- Job: cutting tool on the ram of a gear shaping machine. It generates gear teeth of normal module 2.5, 20° pressure angle, 20° helix and 1.25 modules root depth in unhardened steel.
- Motion: 300 strokes a minute, peaking at 28 m/min, twisting on a left-hand lead of 872.6 mm.
- Datum: spindle axis and the flat spacer face, height 0.
- Pilot: for a 44.45 +0.005/0 mm bore.
- Key: on the spacer face, across the axis, 9.525 mm wide, up to height 2 mm.
- Clamp: 62 mm washer with nut, 9 mm thick together, behind the tooth tips when new; 25 kN.
- Height limit: 25 mm.
- Load: 2,500 N along the helix at the teeth.
- Edges: both flanks cut alike, at least 1.5° clearance, 6 mm of axial resharpening with the profile unchanged.
- Flooded with cutting oil.
- 120 needed a year.

Lead, module and helix together fix 38 teeth: 872.6 × sin 20° / (π × 2.5). M2 high-speed steel takes the speed and the shock. At 120 a year the teeth are hobbed from bar stock, hardened, then ground.

Each tooth has its own rake face, square to the helix, so both side edges have a wedge of about 88° on the pitch cylinder. The face falls 5° toward the axis. Tips and roots taper 5.5° a side, which gives about 1.8° of clearance square to the flanks. The flanks are set out so that the sloping edges keep sweeping an involute of one base circle, and sharpening leaves the profile true.

A recess 64 mm across, with its floor 10 mm behind the tips, clears the washer and hides the clamp. The 12 mm web below it leaves 6.9 mm of sharpening before the steps reach the clamping face.

At the back, an 80 mm boss gives a narrow ring to lap and stays inside the roots, so the hob runs out freely. A slot 9.8 mm wide and 2.4 mm deep clears the key.

CAD program (build123d, mm):

```python
"""Cutter."""

from math import acos, atan, cos, pi, radians, sin, tan
from build123d import *

MODULE = 2.5
TEETH = 38
PRESSURE_ANGLE = 20
HELIX = -20  # left hand
ADDENDUM = 1.25 * MODULE  # the tip corners have no radius
DEDENDUM = 1.5 * MODULE
EDGE_SHIFT = 0.2  # profile shift at the cutting edges, in modules
TIP_RELIEF = 5.5  # gives 1.9 degrees of side relief
ROOT_RADIUS = 0.8
RAKE = 5
RISER_OFFSET = 3.8  # from a tooth's centre line to the riser of the next step
RISER_FILLET = 0.75
WIDTH = 22  # back face to the tips
BORE = 44.45
EDGE_BREAK = 0.3
WEB = 12  # back face to clamping face
RECESS_D = 64
GROOVE_W, GROOVE_DEPTH = 2, 0.8  # undercut round the clamping face
BOSS_D, BOSS_H = 80, 4
BOSS_FILLET = 1
BACK_CHAMFER = 2
SLOT_W, SLOT_DEPTH, SLOT_RADIUS = 9.8, 2.4, 0.5  # clears a 3/8 inch face key as hardened
PITCH_R = MODULE * TEETH / cos(radians(HELIX)) / 2
LEAD = pi * MODULE * TEETH / sin(radians(HELIX))
FLANK_SLOPE = tan(radians(PRESSURE_ANGLE)) / cos(radians(HELIX))  # in the plane of rotation
BASE_R = PITCH_R * cos(atan(FLANK_SLOPE))
GROOVE_R = (RECESS_D - GROOVE_W) / 2
BLANK_H = WIDTH + 1  # over the crests of the steps


def shift(z):
    """Profile shift in mm at height z: it falls toward the back, which relieves tips and flanks."""
    return EDGE_SHIFT * MODULE - (WIDTH - z) * tan(radians(TIP_RELIEF))


def tip_r(z):
    return PITCH_R + ADDENDUM + shift(z)


def root_r(z):
    return PITCH_R - DEDENDUM + shift(z)


def involute(r):
    pressure = acos(min(BASE_R / r, 1))
    return tan(pressure) - pressure


def flank_point(r, z, side):
    """x and y on one side (1 or -1) of the gap after the tooth on +x.
    The sloping edge sweeps a true involute along the lead, and the flank falls away behind it."""
    helix = radians(HELIX)
    half_tooth = pi / TEETH / 2 + shift(WIDTH) * FLANK_SLOPE / PITCH_R + involute(PITCH_R) - involute(r)
    edge_z = WIDTH + ((r - tip_r(WIDTH)) * tan(radians(RAKE)) + side * r * half_tooth * tan(helix)) * cos(helix) ** 2
    relief = (shift(edge_z) - shift(z)) * FLANK_SLOPE / PITCH_R
    angle = pi / TEETH + 2 * pi * (z - WIDTH) / LEAD + side * (pi / TEETH - half_tooth + relief)
    return r * cos(angle), r * sin(angle)


def rake_plane():
    """The face of the tooth on +x, from its tip: square to the helix, and falling toward the axis."""
    return Plane(Pos(tip_r(WIDTH), 0, WIDTH) * Rot(Y=-RAKE) * Rot(X=-HELIX))


def tooth_gap():
    """One gap, which twists with the lead and widens toward the back."""
    with BuildPart() as gap:
        for level in range(5):
            z = BLANK_H * level / 4
            radii = [root_r(z) + (DEDENDUM + ADDENDUM) * n / 8 for n in range(10)]
            with BuildSketch(Plane.XY.offset(z)) as section:
                with BuildLine():
                    left = Spline([flank_point(r, z, 1) for r in radii])
                    right = Spline([flank_point(r, z, -1) for r in radii])
                    Line(left @ 0, right @ 0)
                    Line(left @ 1, right @ 1)
                make_face()
                fillet(section.vertices().sort_by_distance((0, 0, 0))[:2], ROOT_RADIUS)
        loft()
    return gap.part


def sharpening_step():
    """What is taken off above one rake face."""
    with BuildPart() as step:
        with Locations(rake_plane().location * Pos(MODULE, -RISER_OFFSET)):
            Box(PITCH_R - BORE / 2, 4 * MODULE, 2 * MODULE, align=(Align.MAX, Align.MIN, Align.MIN))
        fillet(step.edges().group_by(SortBy.LENGTH)[-1].sort_by(Axis.Z)[0], RISER_FILLET)
    return step.part


gap, step = tooth_gap(), sharpening_step()
with BuildPart() as cutter:
    # Body: back boss, relief cone, recess with its corner groove, and bore
    with BuildSketch(Plane.XZ) as section:
        with BuildLine():
            outline = Polyline(
                (RECESS_D / 2 - GROOVE_W, WEB), (BORE / 2, WEB), (BORE / 2, 0), (BOSS_D / 2, 0), (BOSS_D / 2, BOSS_H),
                (tip_r(BOSS_H) - BACK_CHAMFER, BOSS_H), (tip_r(BOSS_H + BACK_CHAMFER), BOSS_H + BACK_CHAMFER),
                (tip_r(BLANK_H), BLANK_H), (RECESS_D / 2, BLANK_H), (RECESS_D / 2, WEB))
            Spline(outline @ 1, (GROOVE_R, WEB - GROOVE_DEPTH), outline @ 0)
        make_face()
        chamfer(section.vertices().group_by(Axis.X)[0], EDGE_BREAK)
        chamfer(section.vertices().sort_by_distance((BOSS_D / 2, 0))[0], EDGE_BREAK)
        fillet(section.vertices().sort_by_distance((BOSS_D / 2, BOSS_H))[0], BOSS_FILLET)
    revolve(axis=Axis.Z)
    # Relieved helical teeth
    with PolarLocations(0, TEETH):
        add(gap, mode=Mode.SUBTRACT)
    # One sharpening step a tooth
    with PolarLocations(0, TEETH):
        add(step, mode=Mode.SUBTRACT)
    # Drive slot across the back
    with BuildSketch(Plane.YZ):
        RectangleRounded(SLOT_W, 2 * SLOT_DEPTH, SLOT_RADIUS)
    extrude(amount=PITCH_R, both=True, mode=Mode.SUBTRACT)

result = cutter.part
```
